Background: a robot's wrist pitches and rolls its tool through a differential. Two motors each drive one of these wheels by belt, and both wheels mesh with one gear on the tool's axis. Distances y run along the cross shaft from the wrist's centre.

Requirements:
- Steady torque 0.44 N m a wheel. The motor gives 0.173 N m in motion on a 16-tooth pulley; teeth lose 5%.
- Belt: round-tooth, 2 mm pitch, 6 wide, centred on y 29.7.
- Tool gear: straight bevel, 30 teeth, module 1.5, 8 mm face, axes crossing at 90° in the wrist's centre. It turns three times for five turns of this wheel, and reaches out to y 23.2.
- The wheel turns on a 4 mm shaft in two flanged bearings, 4 × 8 × 3, flange 9.2 × 0.6, between shims at y 16 and 34.5.
- The housing leaves a radius of 30.
- 40 a year, dry, no oil.

Belt wheel and bevel turn together, so they are one piece and no joint between them has to carry the torque.

The tool gear's 30 teeth and the 5:3 ratio give 18 teeth on the bevel. For the belt, 0.44 / (0.173 × 0.95) = 2.68, so at least 43 teeth. I use 48, which give 0.49 N m. The bevel's mean radius is 11.4 mm, so its teeth carry 0.44 / 0.0114 = 39 N, spread over an 8 mm face.

The belt wheel begins at y 25, beyond the tool gear's reach, with a 7 mm toothed face between two rims.

The belt pulls at one end and the bevel pushes at the other. The two bearings therefore sit at the ends of the bore, 15.5 mm apart between centres, with their flanges outward and their inner rings against the shims. The bore is reamed to 7.93 mm in one pass, so both seats are in line.

Sintered PA12 runs dry and forms both sets of teeth without a cutter.

CAD program (CadQuery, mm):

```python
"""Side bevel. The origin is the wrist's centre, and z runs outward along the cross shaft: it is the brief's y."""

import math
import cadquery as cq


class Belt:
    """A toothed belt; back, land and tooth are heights, the first two counted from the cords."""

    def __init__(self, pitch, width, back, land, tooth):
        self.pitch, self.width = pitch, width
        self.back, self.land, self.tooth = back, land, tooth


class Pulley:
    """A bought pulley with two rims and two set screws in its hub."""

    def __init__(self, belt, teeth, bore, d, hub, face):
        self.belt, self.teeth = belt, teeth
        self.bore, self.d, self.hub, self.face = bore, d, hub, face


GRIP = 0.07  # a steel shaft or ring pressed into a reamed or bored print
BACKLASH = 0.3
GROOVE_PLAY, GROOVE_ROOT = 0.04, 0.2  # a sintered pulley's groove clears the belt's tooth by this share of the pitch on each side, and by so much at its root
SHAFT_D = 5
GT2 = Belt(2, 6, 0.38, 0.25, 0.75)
TOOTH_FOOT = 0.76  # of a belt's pitch
WRIST_PULLEY = Pulley(GT2, 16, SHAFT_D, 13, 6, 7)
PULLEY_RIM = 1
BEVEL_BEARING, BEVEL_FLANGE = (4, 8, 3), (9.2, 0.6)  # MF84
WRIST_PULLEY_Y, WRIST_TEETH = 19.2, 48
WRIST_BELT_Y = WRIST_PULLEY_Y + WRIST_PULLEY.hub + PULLEY_RIM + WRIST_PULLEY.face / 2
BEVEL_MODULE, SIDE_BEVEL, OUTPUT_BEVEL, BEVEL_FACE = 1.5, 18, 30, 8
BEVEL_Y, BEVEL_BACK = (16.6, 33.9), 34.9  # a side bevel's seats for the bearings' flanges, and its back


def sin(degrees):
    return math.sin(math.radians(degrees))


def cos(degrees):
    return math.cos(math.radians(degrees))


def polar(r, az):
    return r * cos(az), r * sin(az)


def disc(r, z0, z1):
    """A cylinder along z."""
    return cq.Workplane("XY", origin=(0, 0, z0)).circle(r).extrude(z1 - z0)


def half_tooth(module, teeth, thin, r):
    """Half the angle of an involute tooth of 20 degrees at the radius r."""
    involute = lambda a: math.tan(a) - a
    pressure, pitch_r = math.radians(20), module * teeth / 2
    thickness = module * math.pi / 2 - thin
    return math.degrees(thickness / (2 * pitch_r) + involute(pressure) - involute(math.acos(min(1, pitch_r * math.cos(pressure) / r))))


def pitch_radius(kind, teeth):
    return teeth * kind.pitch / (2 * math.pi)


def grooved(kind, teeth, z0, z1, play=GROOVE_PLAY):
    """A pulley for that kind of belt: each groove is the belt's tooth, with room at its flanks and its root."""
    r, step = pitch_radius(kind, teeth) - kind.land, 360 / teeth
    half = math.degrees(math.asin((TOOTH_FOOT / 2 + play) * kind.pitch / r))
    outline = cq.Workplane("XY", origin=(0, 0, z0)).moveTo(*polar(r, -half))
    for k in range(teeth):
        b, c = (polar(r, step * k + turn) for turn in (half, step - half))
        outline = outline.threePointArc(polar(r - kind.tooth - GROOVE_ROOT, step * k), b)
        outline = outline.threePointArc(polar(r, step * (k + 0.5)), c)
    return outline.close().extrude(z1 - z0)


def bevel(teeth, mate, back, turn=0):
    """A straight bevel gear with its apex at the origin and its body reaching up to z = back."""
    cone = math.degrees(math.atan2(teeth, mate))
    reach = BEVEL_MODULE * math.hypot(teeth, mate) / 2
    virtual, toe = teeth / cos(cone), 1 - BEVEL_FACE / reach
    pitch_r = BEVEL_MODULE * virtual / 2
    heel = lambda up, scale: (scale * (reach * sin(cone) + up * cos(cone)), scale * (reach * cos(cone) - up * sin(cone)))
    root, tip, foot = -1.25 * BEVEL_MODULE, 0.9 * BEVEL_MODULE, -1.6 * BEVEL_MODULE
    flank = [polar(pitch_r + h, half_tooth(BEVEL_MODULE, virtual, BACKLASH * 0.6, pitch_r + h)) for h in (-0.9 * BEVEL_MODULE, 0, tip)]

    small, large, rear = heel(root, toe - 0.02), heel(root, 1.02), heel(2 * root, 1.02)
    gear = (
        cq.Workplane("XZ")
        .polyline([(0, small[1]), small, large, rear, (rear[0], back), (0, back)])
        .close()
        .revolve(360, (0, 0), (0, 1))
    )

    tooth = cq.Workplane(
        cq.Plane(
            origin=(reach * sin(cone), 0, reach * cos(cone)),
            xDir=(cos(cone), 0, -sin(cone)),
            normal=(sin(cone), 0, cos(cone)),
        )
    )
    for scale, offset in ((1, 0), (toe, -BEVEL_FACE)):
        left, right = (
            [((u - pitch_r) * scale, side * v * scale) for u, v in [(pitch_r + foot, flank[0][1]), *flank]]
            for side in (1, -1)
        )
        tooth = (
            tooth.workplane(offset=offset)
            .moveTo(*left[0])
            .lineTo(*left[1])
            .threePointArc(left[2], left[3])
            .lineTo(*right[3])
            .threePointArc(right[2], right[1])
            .lineTo(*right[0])
            .close()
        )
    tooth = tooth.loft(ruled=True)

    for k in range(teeth):
        gear = gear.union(tooth.rotate((0, 0, 0), (0, 0, 1), turn + 360 / teeth * k))
    return gear


def make_side_bevel():
    low, high, rim = WRIST_BELT_Y - WRIST_PULLEY.face / 2, WRIST_BELT_Y + WRIST_PULLEY.face / 2, pitch_radius(GT2, WRIST_TEETH) + 1.5
    return (
        bevel(SIDE_BEVEL, OUTPUT_BEVEL, low - 1.2, 180 / SIDE_BEVEL)
        .union(disc(rim, low - 1.2, low))
        .union(grooved(GT2, WRIST_TEETH, low, high))
        .union(disc(rim, high, BEVEL_BACK))
        .cut(disc(BEVEL_FLANGE[0] / 2 + 1, 0, BEVEL_Y[0]))
        .cut(disc(BEVEL_FLANGE[0] / 2 + 1, BEVEL_Y[1], BEVEL_BACK))
        .cut(disc((BEVEL_BEARING[1] - GRIP) / 2, BEVEL_Y[0], BEVEL_Y[1]))
    )


result = make_side_bevel()
```
